A camera cradle swings between two fixed PP cheeks on an underwater vehicle. One pivot on each side joins cheek and cradle.

Datum: the cheek's inner face; distances toward the cradle.

- Cheek: 13 mm thick. Its pivot hole is 10 mm in diameter for the first 7 mm, then 5.5 mm through to the outside, for a screw.
- Cradle: a flanged polymer bush, 8 mm bore, from 10.5 to 20.5 mm. The flange is 15 mm in diameter and faces the cheek.
- Side play: a few tenths of a millimetre.
- Load: up to 175 N across the axis, at the tilt drive's peak torque.
- Motion: 50° each way, slow.
- Always wet, with fine sand.
- It must come out without taking the cradle apart; the cheek can be unbolted.
- 120 a year.

A wet, sandy bush wants a hard, rustproof journal, so the pivot is turned from stainless 316.

It has three steps. The 7.9 mm journal fills the bush. A 15 mm collar spans the gap to the cheek and stops 0.3 mm short of the bush's flange, which sets the side play. A 9.9 mm spigot centres the pivot in the cheek; it is 6.5 mm long, so the collar seats before the spigot bottoms.

The load acts 15.5 mm from the cheek, so it tries to tip the pivot with 2.7 N m. An M5 screw from outside pulls the collar flat on the PP. With 2700 / 7.5 = 360 N of clamping the collar would already stand on its rim alone. Its seat is a ring of 10 to 15 mm, with a core radius of (15² + 10²) / (8 × 15) = 2.7 mm, so to keep all of it pressed on takes 2700 / 2.7 = 1000 N. An M5 screw gives that easily, but under a bare 9.5 mm button head the PP would bear 21 MPa and creep. A 15 mm washer must go under the head; it brings that down to 6.5 MPa. The collar's own seat is only 98 mm², so there the PP bears 1000 / 98 = 10 MPa all the time, and twice that at the rim under full load, and would creep too. As drawn the collar is too small: it must get a foot 22 mm in diameter and 4 mm thick against the cheek, and stay 15 mm beyond that to clear the tilt drive's link. The foot's seat is 302 mm², so the same 1000 N presses with 3.3 MPa, and with 6 MPa at the rim under full load. At the journal's root the stress is only 175 × 5.3 / 48 = 19 MPa.

The M5 thread ends inside the thick collar, so the journal stays solid. Once the cheek is unbolted and drawn aside, the pivot slides out of the bush.

CAD program (build123d, mm):

```python
"""Tilt pivot. z = 0 on the cheek's inner face and points into the cheek, so the cradle lies at negative z"""

from collections import namedtuple
from math import radians, tan
from build123d import *

DECK_EDGE = 71
CRADLE_T = 10
CRADLE_IN = 49.5
CRADLE_OUT = CRADLE_IN + CRADLE_T
PITCH = {2: 0.4, 2.5: 0.45, 3: 0.5, 4: 0.7, 5: 0.8, 6: 1, 8: 1.25, 10: 1, 16: 1.5}  # M10 and M16 fine, the rest coarse
DOWN = (0, 0, -1)
STANDING = (Align.CENTER, Align.CENTER, Align.MIN)
Bore = namedtuple("Bore", "at along d depth through tap sink", defaults=(True, False, 0))


def tapped(at, along, m, depth, through=False):
    return Bore(at, along, m, depth, through, True)


def drilled_depth(hole):
    return hole.depth + (2 * PITCH[hole.d] if hole.tap and not hole.through else 0)


def drill(*holes):
    """Cuts the holes into the part being built; blind ones end in a 140 degree point."""
    for hole in holes:
        core = hole.d - PITCH[hole.d] if hole.tap else hole.d
        mouth = Plane(hole.at, z_dir=hole.along)
        with Locations(mouth):
            Cylinder(hole.d / 2, hole.depth, align=STANDING, mode=Mode.SUBTRACT)
            if hole.sink:
                Cone(hole.sink / 2, hole.d / 2, (hole.sink - hole.d) / 2, align=STANDING, mode=Mode.SUBTRACT)
            if drilled_depth(hole) > hole.depth:
                Cylinder(core / 2, drilled_depth(hole), align=STANDING, mode=Mode.SUBTRACT)
        if not hole.through:
            with Locations(mouth.offset(drilled_depth(hole))):
                Cone(core / 2, 0, core / 2 * tan(radians(20)), align=STANDING, mode=Mode.SUBTRACT)


def half_section(*points):
    """The sketch of a turned piece from (diameter, z) corners."""
    with BuildSketch(Plane.XZ, mode=Mode.PRIVATE) as section:
        with BuildLine():
            Polyline([(d / 2, z) for d, z in points], close=True)
        make_face()
    return section.sketch


PIVOT_SPIGOT = (10, 7)  # diameter and depth of the spigot's hole in the cheek
PIVOT_HOLE = tapped((0, 0, PIVOT_SPIGOT[1] - 0.5), DOWN, 5, 12)

collar, end, top = CRADLE_OUT + 1.3 - DECK_EDGE, CRADLE_IN + 0.7 - DECK_EDGE, PIVOT_SPIGOT[1] - 0.5
with BuildPart() as pivot:
    revolve(half_section((0, end), (6.9, end), (7.9, end + 0.5), (7.9, collar), (15, collar), (15, 0), (9.9, 0), (9.9, top - 0.5), (8.9, top), (0, top)), Axis.Z)
    drill(PIVOT_HOLE)

result = pivot.part
```
